A bench mixer for laboratory tubes runs on four AA cells in its underside. This part closes their compartment. Positions are from the compartment's centre, with x along the cells.
- It lies in a recess 80.6 x 66.6 mm and 2 mm deep, with 4.3 mm corner radii. The cell opening in the recess's seat is 61 x 61 mm.
- M3 brass inserts, 4 mm long, end flush with the seat at x = ±36, y = 0.
- Cells of 27 g, 14.3 mm in diameter, lie at y = ±7.5 and ±22.5, their centres 7.5 mm above the seat.
- A 3 x 3 mm switch knob stands 1.5 mm below the seat at x = 36, y = 19 and slides ±1.5 mm along y. Keep clear of it.
- It fits either way round and lifts out with a fingernail.
- The bench is 4 mm below the recess's rim.
- Wiped with 70% ethanol; 2 to 42 °C.
- 2,000 a year.

The lid carries the cells' weight, 4 x 0.027 x 9.81 = 1.1 N, so a 2 mm plate serves and ends flush with the rim. It is injection moulded in ABS, which bears the ethanol wipes. Every feature opens along one pull, so the mould needs no slides.

The plate measures 80 x 66 mm, which leaves 0.3 mm all round. Three ribs, 3.5 mm high, stand in the valleys between the cells and stiffen the plate between its screws.

The knob needs a pocket 1.8 mm deep, which would leave only 0.2 mm of plate. A blister 1.2 mm proud outside brings that to 1.4 mm and still clears the bench by 2.8 mm. A second blister, diagonally opposite, lets the lid go in either way round.

The nail notch is 14 mm long and 1.8 mm deep. It ends over the seat, about 0.7 mm short of the cell opening. With the mixer turned over and the screws out, the lid lies loose and weighs about 12 g, or 0.11 N, so 0.06 N tips up its notched edge. At a friction coefficient of only 0.2, a nail pressed against the notch's wall with 0.06 / 0.2 = 0.3 N lifts it. Two 3.4 mm holes take the M3 screws.

CAD program (CadQuery, mm):

```python
"""Battery lid."""

import cadquery as cq

DRAFT = 1
PLATE_T = 2
BAY_X = -91
BAY_L = 57.5
CELL_PITCH = 15
LID_L = 80
LID_W = 66
LID_R = 4
LID_SCREWS = 72
SELECTOR_X = -55
SELECTOR_Y = 19
SELECTOR_TRAVEL = 3
KNOB_PROUD = 1.5

lid = (
    cq.Workplane("XY")
    .rect(LID_L, LID_W)
    .extrude(PLATE_T)
    .edges("|Z")
    .fillet(LID_R)
)
screw_holes = (
    cq.Workplane("XY").rarray(LID_SCREWS, 1, 2, 1).circle(1.7).extrude(PLATE_T)
)
# nail notch
notch = cq.Workplane("XY").center(0, -LID_W / 2).slot2D(14, 3.6).extrude(PLATE_T)
lid = lid.cut(screw_holes).cut(notch)

# A blister covers the selector's knob, whichever way round the lid lies
blisters = [(side * (SELECTOR_X - BAY_X), side * SELECTOR_Y) for side in (-1, 1)]
covers = (
    cq.Workplane("XY")
    .pushPoints(blisters)
    .rect(7.4, 8 + SELECTOR_TRAVEL)
    .extrude(-1.2)
    .edges("|Z")
    .fillet(2)
)
pockets = (
    cq.Workplane("XY", origin=(0, 0, PLATE_T))
    .pushPoints(blisters)
    .rect(4.4, 5 + SELECTOR_TRAVEL)
    .extrude(-KNOB_PROUD - 0.3)
    .edges("|Z")
    .fillet(0.5)
)
lid = lid.union(covers).cut(pockets)

ribs = (
    cq.Workplane("XY", origin=(0, 0, PLATE_T))
    .rarray(1, CELL_PITCH, 1, 3)
    .rect(BAY_L - 8, 1.2)
    .extrude(3.5, taper=DRAFT)
)

result = lid.union(ribs)
```
